Each drive wheel of a warehouse truck is pressed down by two die springs, and this part holds their upper ends. Take the point midway between the springs as datum. The springs are 50 in diameter and stand 55 to either side of it. Each pushes up with as much as 3.4 kN when the wheel rises.

An M12 thread on the datum, in a fixed bridge below, draws the part down onto a stack of washers. The stack is 15 high at the front drive and 2.5 at the rear. A cover lies 29 above the bridge, and the same part must serve both drives, screw head included. Two walls stand 110 to either side of the datum, along the line of the springs. The part must not spin while the screw is tightened. 300 a year.

At the front drive only 29 - 15 = 14 mm is left under the cover. A 12 mm plate with a countersunk M12 screw fits there with 2 to spare.

The plate is a beam held in the middle: 3.4 kN x 55 mm = 187 N m. I make it 80 wide. Even with the full 26.9 mm of the countersink taken out, 53 x 12 mm remains and sees about 147 MPa, two fifths of the yield of S355. So it is laser-cut from that plate, drilled and powder coated.

Its length of 212 leaves 4 mm to each wall, enough to drop it in. When the screw turns it, the corners meet the walls after about 8 degrees. They are rounded by only 4 mm for that reason: they reach 112.2 from the datum, 2.2 mm too far at each end to pass. The width of 80 comes from the same need. Welded walls may stand 2 mm further apart than drawn, 111 from the datum. A plate 70 wide would reach only 110.6 and turn past them; this one still has 1.2 mm in hand at each end.

The part in build123d (millimetres):

```python
"""Spring plate. Bears on both springs of a drive; the walls at its ends keep it from turning. With its screw out, the springs are slack."""

from build123d import *

FIT_GAP = 4  # between each end of the plate and the wall beside it
CHANNEL_IN = 125
LEG_WALL = 15
LEG_IN = CHANNEL_IN - LEG_WALL
SPRING_PLATE = (80, 2 * (LEG_IN - FIT_GAP), 12)  # at 70 wide its corners would pass walls welded 2 too far apart
PRELOAD_SCREW = (12, 60)
CLEAR = {3: 3.4, 5: 5.5, 6: 6.6, 8: 9, 10: 11, 12: 13.5, 20: 22}
SUNK = {6: 13.44, 8: 17.92, 10: 22.4, 12: 26.88}  # ISO 10642 heads


def outline(points, radius=0):
    """A polygon with its corners rounded."""
    turning = sum(a[0] * b[1] - a[1] * b[0] for a, b in zip(points, [*points[1:], points[0]]))
    with BuildSketch() as sketch:
        Polygon(*(points if turning > 0 else points[::-1]), align=None)
        if radius:
            fillet(sketch.vertices(), radius)
    return sketch.sketch


def panel(u0, u1, v0, v1, radius=0):
    return outline([(u0, v0), (u1, v0), (u1, v1), (u0, v1)], radius)


length, width, thickness = SPRING_PLATE
with BuildPart() as plate:
    extrude(panel(-length / 2, length / 2, -width / 2, width / 2, 4), thickness)
    with Locations((0, 0, thickness)):
        CounterSinkHole(CLEAR[PRELOAD_SCREW[0]] / 2, SUNK[PRELOAD_SCREW[0]] / 2, thickness, 90)

result = plate.part
```
